Soft wet gel beads, 7 to 8 mm across, are blown down this barrel by a toy's piston, which sweeps 4.2 cm³ of air a shot. The breech end is zero. There the barrel is glued into a socket 10.1 mm wide and 6.8 mm deep, and its end face presses on a rubber ring. The muzzle piece holds the other end in a 10.3 mm hole from 91.3 mm on, with a stop at 94.4 mm and beyond that an 8.2 mm outlet for the beads. Beads should leave at up to about 20 m/s and mustn't tear. Water runs through it, and 100,000 are wanted each year.

The bead has to seal the air at first and then get away freely. A 7.4 mm bore is a light squeeze for a 7.5 mm bead. An 8 mm one deforms to fit, and a 7 mm one leaks some air and flies slower.

The tight part is 50 mm long and holds 43 mm² × 50 mm = 2.2 cm³, about half of what the piston sweeps. Beyond it the bore opens to 8.5 mm, wider than any bead, so the rest of the length only guides and doesn't brake. The muzzle's 8.2 mm outlet spoils this: its edge stands 0.15 mm inside the bore, or 0.3 mm on one side if the barrel lies off centre in its 10.3 mm hole, and can tear a passing bead. The barrel can't cure this itself: to stay inside an 8.2 mm outlet its bore could be 7.9 mm at most, which would brake an 8 mm bead. So the muzzle's designer is asked to open the outlet to 9 mm before the parts are made. Its edge then stands 0.25 mm outside the bore, or 0.1 mm on one side with the barrel off centre, and the ledge that is left still catches at least 0.35 mm of the barrel's wall.

Drawn 6063 tube of 10 x 7.4 mm has a smooth bore and doesn't rust. It is sawn to 93.8 mm, which leaves 0.6 mm before the muzzle's stop. The wide part is drilled from the muzzle end and leaves a 0.75 mm wall. The drill's cone makes a sloping step, and deburring removes the edges that would cut a bead.

The model, in CadQuery:

```python
"""Barrel. The piston's air drives the bead through the tight bore; it flies free through the wider rest."""

from math import radians, tan
import cadquery as cq

BARREL_D = 10
BARREL_BORE = 7.4
BARREL_FROM = 44.2
BARREL_TO = 138
DRIVEN_L, RELIEF_D = 50, 8.5  # so far the air drives a bead; from there the barrel is wider than the bead


def lean(height, draft):
    return height * tan(radians(draft))


long, step = BARREL_TO - BARREL_FROM, lean((RELIEF_D - BARREL_BORE) / 2, 31)

result = (
    cq.Workplane("XZ")
    .polyline([
        (BARREL_BORE / 2, 0),
        (BARREL_D / 2, 0),
        (BARREL_D / 2, long),
        (RELIEF_D / 2, long),
        (RELIEF_D / 2, DRIVEN_L),
        (BARREL_BORE / 2, DRIVEN_L - step),
    ])
    .close()
    .revolve(360, (0, 0, 0), (0, 1, 0))
)
```
